A drone's polyethylene liquid tank needs a closure that a wet, gloved hand can open and that lets air in as a pump draws up to 8 litres a minute. The neck has an outside thread of 108 mm over the crest, 102 mm at the root and 6 mm pitch, with one and a half turns whose middle starts 12.4 mm below the rim, a crest 1.4 mm wide and flanks at 20° to the radius, may come out 1% large, and offers 17 mm below its rim before a shoulder; on the rim lies a foam gasket, 88 mm inside, 110.2 mm outside and 2.4 mm thick, to be pressed to 1.6 mm. An umbrella valve of 24 mm diameter, whose 5 mm stem snaps through a 3 mm wall, admits the air and keeps liquid from slopping out, detergent is always present, and 300 closures are needed a year.

For 300 a year an unscrewing mould is hard to justify. I mould the cap in HDPE on a plain core, and cut the thread and the gasket's recess on a lathe. Detergent does not dissolve HDPE, but it can crack it where it stays under stress, as the skirt does at its thread while the cap is tight. So it must be a screw-cap grade with high resistance to stress cracking, not a general moulding grade.

The bore is 103.6 mm, so the threads overlap by 2.2 mm on each side. The groove's root has 0.8 mm of radial play; a neck that is 1% large grows by about 0.5 mm in radius and still goes in.

A recess 6 mm deep and 109.8 mm wide holds the gasket behind the thread with a slight squeeze, so it stays in the cap. The skirt reaches 17 mm below the gasket's face; the pressed gasket keeps it 1.6 mm clear of the neck's shoulder.

Twelve ribs, 117 mm across, give grip. The top is 3 mm thick, with a 5 mm hole for the valve's stem and four 4 mm air holes round it, all under the umbrella.

The part in CadQuery (millimetres):

```python
"""Filler cap."""

import math
import cadquery as cq


def tan(degrees):
    return math.tan(math.radians(degrees))


DRAFT = 1
NECK_D = 108
NECK_PITCH = 6
NECK_ROOT = 51
NECK_THREAD_Z = -12.4
NECK_FLANK = 20
GASKET_SEAT = 1.6
CAP_PLAY, CAP_GROOVE, CAP_RELIEF = 0.8, 2, 6  # the threads overlap by 2.2, and clear a neck that is 1% large
CAP_D = 117
CAP_H = 20
CAP_WALL = 3
CAP_RIBS = 12
VENT_STEM = 5
VENT_HOLE = 4
VENT_CIRCLE = 14


def turned(profile):
    """The half section of a round piece, from its (radius, z) corners."""
    return cq.Workplane("XZ").polyline(profile).close()


def coarse_thread(root, crest, tip, z, turns):
    """The neck's rib or the cap's groove, rising from z."""
    foot = tip / 2 + (crest - root) * tan(NECK_FLANK)
    helix = cq.Wire.makeHelix(NECK_PITCH, NECK_PITCH * turns, NECK_D / 2)
    rib = turned([(root, -foot), (crest, -tip / 2), (crest, tip / 2), (root, foot)]).sweep(
        helix, isFrenet=True, transition="transformed"
    )
    return rib.translate((0, 0, z))


CAP_BORE, CAP_ROOT, CAP_LOW = NECK_ROOT + CAP_PLAY, NECK_D / 2 + CAP_PLAY, CAP_WALL - CAP_H
CAP_RELIEF_D = 2 * CAP_ROOT + 0.2
CAP_THREAD_Z = NECK_THREAD_Z - GASKET_SEAT - NECK_PITCH + 0.5  # its lower flank bears


def moulded_cap():
    """z = 0 is the face that bears on the gasket."""
    r, lean = CAP_D / 2 - 1.1, CAP_H * tan(DRAFT)
    return (
        turned([
            (VENT_STEM / 2, 0),
            (CAP_BORE - lean / 2, 0),
            (CAP_BORE + lean / 2, CAP_LOW),
            (r, CAP_LOW),
            (r - lean, CAP_WALL),
            (VENT_STEM / 2, CAP_WALL),
        ])
        .revolve(360, (0, 0, 0), (0, 1, 0))
        .copyWorkplane(cq.Workplane("XY", origin=(0, 0, CAP_LOW)))
        .polarArray(r - 1, 0, 360, CAP_RIBS)
        .rect(2 * (CAP_D / 2 - r + 1), 9)
        .extrude(CAP_H - 0.5, taper=DRAFT)
        .copyWorkplane(cq.Workplane("XY"))
        .polarArray(VENT_CIRCLE / 2, 0, 360, 4)
        .circle(VENT_HOLE / 2)
        .cutBlind(CAP_WALL)
    )


part = moulded_cap()
for k, turns in enumerate((1, 1, 0.7)):
    part = part.cut(coarse_thread(CAP_BORE - 0.4, CAP_ROOT, CAP_GROOVE, CAP_THREAD_Z + k * NECK_PITCH, turns))

result = part.cut(cq.Workplane("XY").circle(CAP_RELIEF_D / 2).extrude(-CAP_RELIEF))
```
